A small toy robot of about 460 g rolls on eight wheels, four under each foot. We want one wheel for all places, 800,000 a year.

Four of the eight are driven and carry a soft tyre, 6 mm wide, with a free bore of 21.45 mm, which narrows to 20.65 mm at both edges, and 26 mm across outside. The other four run bare at 22 mm.

Distances are from the middle of the foot, along the axle. The axle is 2 mm steel, knurled at its ends, and stops 16.3 mm out. The wheel's middle must come 14 mm out, and the bearings end 9.1 mm out at the driven wheels and 10.3 mm out at the bare ones. Each bare wheel's slot in the foot's sole is 7.6 mm wide; the two driven wheels share one opening, 35.6 mm wide.

A stalled motor can put up to 120 mN m into one axle, before losses in the gears, and a single wheel may have to pass it all. The wheel must not creep along the axle or turn on it. Hard indoor floors.

Pressing on should also set the wheel's place, so the bore is blind: the axle's end stops on its floor, 2.3 mm outside the wheel's middle, which puts that middle at 14 mm. The hub's inner end is then 0.2 mm from the nearer bearing.

The bore is 1.97 mm for the knurled 2 mm axle, and 5.8 mm deep. Even with all 120 mN m in one wheel, the shear round it is 120 / 36 = 3.3 MPa, so ABS is strong enough. The hub's wall is about 1.3 mm.

The rim is 22 mm across and 6 mm wide. It has a flat land 2 mm wide in the middle and falls 0.4 mm to each edge. The tyre, stretched by 2.5%, is kept on by this crown, with no cement. The bare wheels touch the floor on the land alone.

Rim and hub are joined by a 1.2 mm web in the middle, close to their own thickness, so the injection-moulded wheel cools evenly. It parts at the same plane.

The model, in OpenSCAD:

```openscad
// Wheel.

$fn = 96;

LEAD_IN = 0.3;
GRIP = 0.03;
PIN_D = 2;
WHEEL_D = 22;
WHEEL_WIDTH = 6;
WHEEL_HUB = 7;
WHEEL_FLOOR = 1.2;  // the axle's end stops on the floor of the hub
WHEEL_CROWN = [1, 0.4];
eps = 0.01;

// A hole for a pin or peg, with a lead-in at its start.
module seat_hole(start, end, d, lead = LEAD_IN) {
    rotate_extrude()
        polygon([
            [0, start - eps],
            [d / 2 + lead, start - eps],
            [d / 2 + lead, start],
            [d / 2, start + lead],
            [d / 2, end],
            [0, end]
        ]);
}

// z = 0 is the wheel's middle, 14 mm out from the foot's; z points outward along the axle.
module wheel() {
    r = WHEEL_D / 2;
    half = WHEEL_WIDTH / 2;
    hub = WHEEL_HUB / 2;
    land = WHEEL_CROWN[0];
    fall = WHEEL_CROWN[1];
    side = [
        [r, land], [r - fall, half], [r - 1.3, half], [r - 1.4, 0.6],
        [2.4, 0.6], [2.3, hub], [0, hub]
    ];

    difference() {
        rotate_extrude()
            polygon(concat(
                side,
                [for (i = [len(side) - 1 : -1 : 0]) [side[i][0], -side[i][1]]]
            ));
        seat_hole(-hub, hub - WHEEL_FLOOR, PIN_D - GRIP);
    }
}

wheel();
```
